The plate closes the motor end of a robot-joint reducer's rotating cage. Heights are from its back, behind which nothing may stand.

- Three carrier posts meet it at height 31, at 60, 180 and 300°. Six M16 socket screws, heads 24 × 16, sit on a 144 circle in pairs 23° apart; three 12 mm dowels at radii 52, 54, 54.
- Bearing inner ring: bore 200, heights 7 to 31, on a 1.2 mm spacer, 212 across.
- Three crank bearings, 62 across, at radius 63, 0/120/240°; backs at 7.55, held by 1 mm shims and 2 mm circlips. They slide in last, from the back.
- Roller cages orbit just above height 31, sweeping 64.4 about each crank.
- A 44 mm hub turns in the centre.
- Loads: 3,920 Nm from the cranks; 28 kN across the bearing ring, plus 19.6 kN of thrust.
- It must come off for service and let grease through. 1,200 a year.

Cast steel, sand cast and normalised, suits a thick plate full of pockets that carries alternating load. It is bored and reamed while bolted to its carrier, and stays with it.

- Three pockets, 17 deep, sink the 16 mm screw heads below the back and leave 14 mm under them.
- The dowel holes are 12.01, so the plate pushes on without play. The inset dowel allows only one position.
- The bearing ring's shoulder is a lip 5.8 thick with an R2 root. It is the weak spot, because the ring's height leaves no room for more.
- Each crank seat is 62 straight through, so the bearing can be pushed in from behind. A 2 mm chamfer opens its inner mouth to 66, and the cages' 64.4 sweep stays off the plate.
- Three M8 threads push the plate off its dowels. Six 6.6 mm holes pass grease.

The part in build123d (millimetres):

```python
"""End plate."""

import math
from build123d import *

EDGE = 0.5  # broken edges
LEAD = 1  # lead-in chamfers of seats
CRANKS = 3
CRANK_RADIUS = 63
ECCENTRICITY = 2.2
BAND_LOW, BAND_HIGH = 31, 73  # the pin band, in which the discs run
BAND_MIDDLE = (BAND_LOW + BAND_HIGH) / 2
BAND_WIDTH = BAND_HIGH - BAND_LOW
MAIN_BORE = 200
MAIN_WIDTH = 24
MAIN_SHOULDER = 212
MAIN_SHAFT = MAIN_BORE + 0.02
MAIN_BOTTOM = BAND_LOW - MAIN_WIDTH
SHOULDER_ROOT = 2  # radius under the end plate's shoulder
SPACER_T = 1.2  # ground to the preload
CENTRE_HOLE = 54  # the carrier has the same
SECTORS = [360 / CRANKS * (k + 0.5) for k in range(CRANKS)]  # midway between the cranks
POST_INNER, POST_OUTER, POST_FLANK, POST_CORNER = 42, 86, 43, 14  # radii; the flanks are arcs about the cranks
WINDOW_PLAY = ECCENTRICITY + 0.8  # the pockets for the screws' heads are larger than the posts by this much all round
TOOLING_HOLE = 6.6
BOLT_CIRCLE = 144
BOLT_STEP = 23
BOLT_HOLE, BOLT_SEAT = 17.5, 17  # the heads lie in three pockets, shaped like the posts but larger
DOWEL_D = 12
DOWEL_RADII = (52, 54, 54)  # one is set in, so that the plate goes back on only as it was bored
DOWEL_SLIDE = DOWEL_D + 0.01
PUSH_OFF_RADIUS, PUSH_OFF_THREAD = 80, 8  # jacking screws push the plate off its dowels
GREASE_CIRCLE, GREASE_STEP = 168, 60  # tooling holes, which then pass grease
CAGE_RELIEF = 2  # chamfer at the crank seats' inner mouths: the orbiting roller cages clear it, and run on their hard washers only
TAPER_OD = 62
TAPER_T = 21.25
REAR_SEAT = TAPER_OD  # JS6: the rear cup slides while its shim is gauged, and the preload then swells it tight
WASHER_T = 2.2
SHIM_T = 1
CUP_BACK = BAND_WIDTH / 2 + WASHER_T + TAPER_T  # from the middle of the band
BORE_CLIP_T, BORE_CLIP_GROOVE, BORE_CLIP_SLOT = 2, 65, 2.15  # DIN 472, 62 x 2
REAR_SHIM_Z = BAND_MIDDLE - CUP_BACK - SHIM_T
REAR_CLIP_Z = REAR_SHIM_Z - BORE_CLIP_T
REAR_GROOVE_Z = REAR_CLIP_Z
UP = (Align.CENTER, Align.CENTER, Align.MIN)


def polar(radius, angle):
    return radius * math.cos(math.radians(angle)), radius * math.sin(math.radians(angle))


def in_sectors(circle, count=1, step=0):
    """Places on a circle, in a centred group midway between each two cranks."""
    return [polar(circle / 2, middle + (k - (count - 1) / 2) * step) for middle in SECTORS for k in range(count)]


CRANK_PLACES = [polar(CRANK_RADIUS, 360 / CRANKS * k) for k in range(CRANKS)]
BOLT_PLACES = in_sectors(BOLT_CIRCLE, 2, BOLT_STEP)
DOWEL_PLACES = [polar(radius, middle) for radius, middle in zip(DOWEL_RADII, SECTORS)]
PUSH_OFF_PLACES = in_sectors(2 * PUSH_OFF_RADIUS)
GREASE_PLACES = in_sectors(GREASE_CIRCLE, 2, GREASE_STEP)


class Radius(float):
    """The size of a rounded corner, where a plain number is a chamfer."""


def section(*corners):
    """Half of a turned shape, from (diameter, height) or (diameter, height, chamfer or Radius) corners."""
    with BuildSketch(Plane.XZ) as half:
        Polygon(*[(d / 2, z) for d, z, *_ in corners], align=None)
        for d, z, *size in corners:
            if size:
                blend = fillet if isinstance(size[0], Radius) else chamfer
                blend(half.vertices().sort_by_distance((d / 2, z))[0], *size)
    return half.sketch


def through_hole(d, length, lead=EDGE):
    """A hole up from z = 0, with both mouths chamfered."""
    with BuildPart() as hole:
        revolve(section((0, 0), (d + 2 * lead, 0), (d, lead), (d, length - lead), (d + 2 * lead, length), (0, length)), Axis.Z)
    return hole.part


def posts(grow=0):
    """The outline of the carrier's three posts; grown, that of the pockets for the screws' heads."""
    with BuildSketch() as plan:
        Circle(POST_OUTER + grow)
        Circle(POST_INNER - grow, mode=Mode.SUBTRACT)
        with Locations(*CRANK_PLACES):
            Circle(POST_FLANK - grow, mode=Mode.SUBTRACT)
        fillet(plan.vertices(), POST_CORNER + grow)
    return plan.sketch


shoulder = MAIN_BOTTOM - SPACER_T
with BuildPart() as plate:
    revolve(section(
        (CENTRE_HOLE, 0, EDGE), (MAIN_SHOULDER, 0, EDGE), (MAIN_SHOULDER, shoulder), (MAIN_SHAFT, shoulder, Radius(SHOULDER_ROOT)),
        (MAIN_SHAFT, BAND_LOW, LEAD), (CENTRE_HOLE, BAND_LOW, EDGE)), Axis.Z)
    extrude(posts(WINDOW_PLAY), amount=BOLT_SEAT, dir=(0, 0, 1), mode=Mode.SUBTRACT)  # pockets for the bolts' heads
    seat = through_hole(REAR_SEAT, BAND_LOW)
    with Locations(*CRANK_PLACES):  # crank bearing seats
        add(seat, mode=Mode.SUBTRACT)
    with Locations(*[(x, y, BAND_LOW - CAGE_RELIEF) for x, y in CRANK_PLACES]):  # reliefs for the roller cages
        Cone(REAR_SEAT / 2, REAR_SEAT / 2 + CAGE_RELIEF, CAGE_RELIEF, align=UP, mode=Mode.SUBTRACT)
    with Locations(*[(x, y, REAR_GROOVE_Z) for x, y in CRANK_PLACES]):  # circlip grooves
        Cylinder(BORE_CLIP_GROOVE / 2, BORE_CLIP_SLOT, align=UP, mode=Mode.SUBTRACT)
    for d, places in ((BOLT_HOLE, BOLT_PLACES), (DOWEL_SLIDE, DOWEL_PLACES)):
        with Locations(*[(x, y, BAND_LOW) for x, y in places]):
            CounterSinkHole(d / 2, d / 2 + EDGE, BAND_LOW, 90)
    for d, places in ((PUSH_OFF_THREAD, PUSH_OFF_PLACES), (TOOLING_HOLE, GREASE_PLACES)):
        with Locations(*[(x, y, BAND_LOW) for x, y in places]):
            Hole(d / 2)

result = plate.part
```
